- Grips the floor under a walking robot's toe or heel and lets the load through to a force film above.
- Datum: the film's middle. The metal sole runs 7 mm inward and 20 mm outward from it, and ends 6 mm toward the toe's or heel's tip.
- The film lies in a 9 mm round pocket; a channel 7 mm wide runs from it to the outer edge.
- A 4 mm puck is bonded above the pad and a 7 mm tread below it, both on the datum.
- Toward the middle of the foot, a 10 mm hole through the metal sole begins 6 mm from the datum at each toe; at the left heel the foot bar begins 9 mm from it.
- Load: about 2.7 N on one leg, most of which must reach the film, and the foot's traction, which must not.
- Dry indoor floor. Eight a year.

The pad has to be soft up and down over the pocket and firm along the floor. A sheet bonded to the metal all round the pocket does both: the bond takes the traction, and the free middle moves with the tread and presses the puck on the film.

I cut it from 1 mm NBR sheet. That bends easily in the 1 mm ring between the 7 mm tread and the 9 mm pocket, and needs no mould.

It is 12 mm wide, so 1.5 mm of bonded rubber remains beside the pocket at its widest. It is 27 mm long, the full width of the sole, which closes the sensor's channel from below and gives most of the bonded area. The corners have a 1 mm radius, so they are less likely to peel.

The part in build123d (millimetres):

```python
"""Sole pad."""

from build123d import *

FOOT_W, FOOT_IN = 27, 7  # the sole's width, and how much of it lies inward of the film's middle
PAD_L, PAD_T = 12, 1


def outline(corners):
    """A closed outline through corners (x, y, radius)."""
    with BuildSketch() as sketch:
        Polygon(*[c[:2] for c in corners], align=None)
        for x, y, radius in corners:
            if radius:
                fillet(sketch.vertices().sort_by_distance((x, y, 0))[0], radius)
    return sketch.sketch


def strip(width, low, high, low_radius, high_radius):
    """Corners of a plate that runs along y."""
    return [(-width / 2, low, low_radius), (width / 2, low, low_radius), (width / 2, high, high_radius), (-width / 2, high, high_radius)]


FOOT_OUT = FOOT_W - FOOT_IN
PAD_CORNER = 1
SOLE_PAD = strip(PAD_L, -FOOT_IN, FOOT_OUT, PAD_CORNER, PAD_CORNER)  # from the middle of the sensor, whose tail lies toward +y
corners = SOLE_PAD
thickness = PAD_T

with BuildPart() as pad:
    extrude(outline(corners), amount=thickness)

result = pad.part
```
